- The hand works a breaker's steel lever through this part and must be insulated from it. Up is ON.
- Datum: the lever's axis; angles from the panel's normal.
- Lever: swings from 21.7° on the ON side to 6.5° on the OFF side. Its bridge is 13 wide and 1.5 thick, with its top 37 from the axis. A 3 mm cross pin sits 22.5 out and 10.2 to the OFF side of the lever's middle line.
- Front cover: a slot 13 wide, whose inner rim lies at radius 39.3. There it reaches 13.1 from the axis on the OFF side and 15.8 on the ON side. It must stay covered in every position.
- Reach: 78 from the axis at most.
- Load: 34 N at the grip to close, 150 N from a rough hand.
- Life: 10,000 operations in 40 °C air.
- Quantity: 100,000 a year.

At 150 N the root of the grip decides the material, so I take flame-retardant nylon with 30% glass, injection moulded. The grip ends 61.5 from the axis and is 12.2 x 7.8 at its root. It is hollow, with walls of about 1.7 at the root, which avoids the sink marks of a solid grip. The root sees 150 x 23.5 / 106 = 33 N/mm², which this nylon takes.

The grip leans 10° from the lever towards OFF. It then swings 11.7° one way and 16.5° the other, which suits the slot.

A curved shield, 15 wide and 2.2 thick, runs 0.3 inside the slot's rim. It reaches 20.5 to the OFF side and 26 to the ON side, so at both ends of the swing it still overlaps the slot, by 0.4 at the least.

Underneath, a saddle takes the lever's bridge between two edges 13.1 apart and passes the hand's force to it. Two ears, 2 thick, hang on the cross pin and keep the handle from lifting off. Their 3.2 holes are drilled in line. The ears' strength at 150 N is to be tested.

The model, in CadQuery:

```python
"""Handle, on its back: X along the lever's axis, Y towards ON, Z out along the grip. The lever stands 10° from Z towards ON."""

import math

import cadquery as cq

DRAFT, PLAY = 0.6, 0.1


def turn(point, angle):
    x, y = point
    c, s = math.cos(math.radians(angle)), math.sin(math.radians(angle))
    return cq.Vector(x * c - y * s, x * s + y * c)


SIDES = (-1, 1)
STEEL_T = 1.5
DOWEL_D = 3
TRIPPED = -12
LEVER_TOP = 37
LEVER_W = 13
RESET_PIN = (-10.2, 22.5)
SHIELD_R, SHIELD_W, SHIELD_T, SHIELD_Y = 39, 15, 2.2, (-20.5, 26)
GRIP_W, GRIP_Y, GRIP_TOP, GRIP_LEAN = 12.2, 2.8, 61.5, -2
EAR = turn(RESET_PIN, TRIPPED - GRIP_LEAN)


def rounded(width, height, r):
    """Sketches a rectangle with corners of radius r."""
    return cq.Sketch().rect(width, height).vertices().fillet(r)


def pad(width, ys, zs, xs=(0,)):
    """Drafted pads or pockets, one at each x, that narrow from the first height to the second."""
    return (
        cq.Workplane("XY", origin=(0, sum(ys) / 2, zs[0]))
        .pushPoints([(x, 0) for x in xs])
        .rect(width, ys[1] - ys[0])
        .extrude(zs[1] - zs[0], taper=DRAFT)
    )


def about(middle, length):
    return middle - length / 2, middle + length / 2


def bridge_corner(side, z):
    """A corner of the lever's bridge, as the handle sees it."""
    return turn((side * (LEVER_W + PLAY) / 2, z), TRIPPED - GRIP_LEAN)


def handle_core():
    low, high = (bridge_corner(s, LEVER_TOP) for s in SIDES)
    heel = bridge_corner(-1, LEVER_TOP - STEEL_T).x
    core = (
        cq.Workplane("YZ")
        .polyline([(heel, 30), (high.x, 30), (high.x, high.y), (low.x, low.y), (heel, low.y)])
        .close()
        .extrude(SHIELD_W, both=True)
    )
    hollow = (
        cq.Workplane("XY", origin=(0, GRIP_Y, LEVER_TOP - 1))
        .placeSketch(rounded(GRIP_W - 3.2, 4.5, 1.4))
        .extrude(GRIP_TOP - 4 - (LEVER_TOP - 1), taper=3)
    )
    return core.union(hollow)


drilled = True

handle = (
    cq.Workplane("XY", origin=(0, GRIP_Y, SHIELD_R - 1))
    .placeSketch(
        rounded(GRIP_W, 7.8, 0.8),
        rounded(GRIP_W - 0.6, 5.2, 0.8).moved(cq.Location(cq.Vector(0, 0, GRIP_TOP - (SHIELD_R - 1)))),
    )
    .loft()
    .edges(">Z")
    .fillet(0.5)
)
handle = handle.cut(pad(9.4, about(GRIP_Y, 2.8), (GRIP_TOP, GRIP_TOP - 0.3)))

shield = (
    cq.Workplane("YZ")
    .circle(SHIELD_R)
    .circle(SHIELD_R - SHIELD_T)
    .extrude(SHIELD_W / 2, both=True)
    .intersect(
        cq.Workplane("XY", origin=(0, SHIELD_Y[0], 0))
        .box(2 * SHIELD_W, SHIELD_Y[1] - SHIELD_Y[0], GRIP_TOP, centered=(True, False, False))
    )
)
handle = handle.union(shield)

for side in SIDES:  # saddle
    corner = bridge_corner(side, LEVER_TOP)
    handle = handle.union(pad(SHIELD_W - 1, about(corner.x + side * 1.1, 2.6), (corner.y, corner.y - 3.2)))

# ears, pinned to the lever
handle = handle.union(pad(2, about(EAR.x, 7.6), (SHIELD_R - 1.5, EAR.y - 3.6), [s * 4 for s in SIDES]))
handle = handle.cut(handle_core())
if drilled:
    handle = handle.cut(
        cq.Workplane("YZ")
        .moveTo(EAR.x, EAR.y)
        .circle((DOWEL_D + 2 * PLAY) / 2)
        .extrude(SHIELD_W, both=True)
    )

result = handle
```
